- Holds a split rubber cable seal in the underside of a motor, which must still rest flat on a bench.
- It lies in a recess of 69 × 40 mm with 4.7 mm corners, at least 4.4 mm deep. Origin at the recess's centre.
- M3 threads in the recess floor at (±28, ±13.5) mm.
- The seal's flange, 48 × 30 mm, stands 0.5 mm above that floor and has to be pressed level with it.
- Cables of 13 and 9 mm pass at x = +10 and −10 mm. Their plugs, up to 20 × 14 mm, must go through one after the other, with the 9 mm cable already in place.
- Coolant spray outside.
- Yearly need: 6,000.

A flat plate with one opening is a stamping; DC01 is enough, and paint protects it from the spray.

The plate is 68 × 39 mm with 4.5 mm corners, so it drops into the recess with 0.5 mm all round. At 3 mm thick it stays at least 1.4 mm below the motor's underside. That thickness also takes the countersink of an M3 head and leaves 1.3 mm of straight hole under it, so no screw head stands out.

The opening is 36 × 17 mm. With the 9 mm cable pushed to one end, 27 × 17 mm remains for the larger plug. The plate still covers the seal's flange by 6 mm at the ends and 6.5 mm along the sides, and presses it evenly until steel meets the recess floor.

CAD program (FreeCAD, mm):

```python
"""Gland plate."""

import FreeCAD as App
import Part
from FreeCAD import Vector

GLAND_PLATE = (68, 39, 3)
GLAND_SCREWS = (56, 27)
GLAND_OPENING = (36, 17)
GLAND_HOLES = [(i * GLAND_SCREWS[0] / 2, j * GLAND_SCREWS[1] / 2) for i in (-1, 1) for j in (-1, 1)]


def rounded_plate(length, width, thickness, radius):
    """A plate on z = 0, centred on the origin, with rounded corners."""
    plate = Part.makeBox(length, width, thickness, Vector(-length / 2, -width / 2, 0))
    corners = [e for e in plate.Edges if e.BoundBox.ZLength > thickness / 2]
    return plate.makeFillet(radius, corners)


def countersunk(size, thickness):
    """A clearance hole through a plate on z = 0, sunk from above for an ISO 10642 head."""
    r, head = {3: 1.7, 5: 2.75}[size], 1.12 * size
    hole = Part.makeCylinder(r, thickness)
    sink = Part.makeCone(r, head, head - r, Vector(0, 0, thickness - head + r))
    return hole.fuse(sink).removeSplitter()


part = rounded_plate(*GLAND_PLATE, 4.5)
part = part.cut(rounded_plate(*GLAND_OPENING, GLAND_PLATE[2], 3))
for x, y in GLAND_HOLES:
    part = part.cut(countersunk(3, GLAND_PLATE[2]).translated(Vector(x, y, 0)))

result = part.removeSplitter()
Part.show(result)
```
